- Locks a drone's folding arm in the flying position and is worked by hand, without tools.
- Datum: the joint face, x outward along the arm.
- Inboard: a fixed nose with an M76 × 2 male thread from x = -30 to -9, then a plain end 73.7 mm across up to the joint face.
- Outboard: the arm's flange, 73.7 mm across, from x = 0 to 10, then its 65 mm barrel. The part must draw the flange against the nose.
- Released, it slides 50 mm outward to a stop ring at x = 65, 80 mm across, whose O-ring holds it there.
- A sprung latch, 6 mm thick, lies along the top. Its lower edge is 41.4 mm above the axis from x = -32 to -27. Farther out it rises, and its hook comes down to 43.4 mm from x = -18.6 to -17. It has play on its pin, so the hook can sink 0.2 mm lower. It must block loosening but allow tightening.
- Moment across the joint: 681 N m at full thrust.
- Rain and grit. 480 a year.

I make it a union nut, turned from 7075 and then milled. The thread pulls from the nose, and an inner shoulder 5 mm thick bears on the arm's flange. The 681 N m reaches the shoulder as up to 180 N per millimetre of its circumference, or about 57 MPa on the 3 mm it laps.

Past the thread the wall is over 4 mm thick, and bending gives about 32 MPa there. The tail is only a sleeve. Its 80.6 mm bore runs over the stop ring and its O-ring, and the shoulder meets the ring after 50 mm.

The rim reaches x = -28, under the latch. It has 24 notches, each with a steep flank that stops loosening and a ramp that lifts the latch while tightening. Locking is therefore in steps of 15°. An outside of 87 mm would hold the latch's hook up by 0.1 mm, or by 0.3 mm with the play on its pin. The outside is therefore 86 mm, so that the latch reaches its own rest, and the hook clears the collar by 0.2 mm even at its lowest. The latch drops 1.5 mm into a notch, where 87 mm would give 1.9 mm.

Twelve flats give wet hands a grip. Anodising protects the thread, which is used at every packing.

The part in CadQuery (millimetres):

```python
"""Lock collar."""

import math
import cadquery as cq

LEAD_IN = 0.5
THREAD_D = 76
THREAD_P = 2
THREAD_TO = -9
PILOT_D = 73.7
PILOT_PLAY = 0.1
FLANGE_T = 10
COLLAR_FROM, COLLAR_TO, COLLAR_D, COLLAR_FLATS, COLLAR_AF, FLATS_FROM = -28, 71, 86, 12, 84.4, -14  # the outside clears the latch's hook, 43.2 above the axis at its lowest
SHOULDER_T = 5
SHOULDER_BORE = 65.4
TAIL_BORE = 80.6
COLLAR_MARK = (58, 6, 0.8)
RATCHET_TEETH, RATCHET_L, RATCHET_R, RATCHET_HALF, RATCHET_RAMP = 24, 4.5, 39.8, 3.2, 36  # on the collar's rim; the latch lies in them
SMALL_R = 1.6


def across(x):
    """The plane square to x, drawn in y and z."""
    return cq.Workplane("YZ", origin=(x, 0, 0))


def revolve_about_x(profile):
    """What a (radius, x) profile sweeps."""
    return cq.Workplane("XY").polyline([(x, r) for r, x in profile]).close().revolve(360, (0, 0, 0), (1, 0, 0))


SHOULDER_TO, CORE_R = FLANGE_T + SHOULDER_T, (PILOT_D + PILOT_PLAY) / 2
COLLAR_THREAD_TO = THREAD_TO + 2 * THREAD_P
COLLAR_PROFILE = [(COLLAR_D / 2 - 0.3, COLLAR_FROM), (COLLAR_D / 2, COLLAR_FROM + 0.3), (COLLAR_D / 2, COLLAR_TO - 5), (COLLAR_D / 2 - 1.5, COLLAR_TO)]  # the bevel leaves an end face 0.8 wide, not a sharp edge
COLLAR_TAIL = [(TAIL_BORE / 2 + 0.4, COLLAR_TO), (TAIL_BORE / 2, COLLAR_TO - 1.2), (TAIL_BORE / 2, SHOULDER_TO), (SHOULDER_BORE / 2, SHOULDER_TO)]
COLLAR_MOUTH = [(THREAD_D / 2 + 0.2, COLLAR_FROM), (THREAD_D / 2, COLLAR_FROM + 0.2), (THREAD_D / 2, COLLAR_THREAD_TO), (CORE_R, COLLAR_THREAD_TO), (CORE_R, FLANGE_T),
                (SHOULDER_BORE / 2 + LEAD_IN, FLANGE_T), (SHOULDER_BORE / 2, FLANGE_T + LEAD_IN)]


def ratchet_gaps():
    """Each gap's steep flank meets the latch when the collar backs off; its ramp lifts the latch as the collar is tightened."""
    rise = COLLAR_D / 2 - RATCHET_R
    gap = (
        across(COLLAR_FROM)
        .polyline([
            (RATCHET_HALF, COLLAR_D / 2),
            (-RATCHET_HALF - rise / math.tan(math.radians(RATCHET_RAMP)), COLLAR_D / 2),
            (-RATCHET_HALF, RATCHET_R),
            (RATCHET_HALF, RATCHET_R),
        ])
        .close()
        .extrude(RATCHET_L)
        .edges("|X").edges("<Z").fillet(SMALL_R)
    )
    return cq.Compound.makeCompound(
        [gap.rotate((0, 0, 0), (1, 0, 0), i * 360 / RATCHET_TEETH).val() for i in range(RATCHET_TEETH)]
    )


mark_x, mark_d, mark_depth = COLLAR_MARK
collar = revolve_about_x(COLLAR_PROFILE + COLLAR_TAIL + COLLAR_MOUTH[::-1])
flats = (
    across(FLATS_FROM)
    .transformed(rotate=(0, 0, 180 / COLLAR_FLATS))
    .circle(COLLAR_D)
    .polygon(COLLAR_FLATS, COLLAR_AF / math.cos(math.pi / COLLAR_FLATS))
    .extrude(COLLAR_TO - FLATS_FROM)
)
mark = cq.Workplane("XY", origin=(mark_x, 0, COLLAR_AF / 2)).circle(mark_d / 2).extrude(-mark_depth)
collar = (
    collar
    .cut(flats)
    .cut(ratchet_gaps())
    .cut(mark)  # to count the turns by
)

result = collar
```
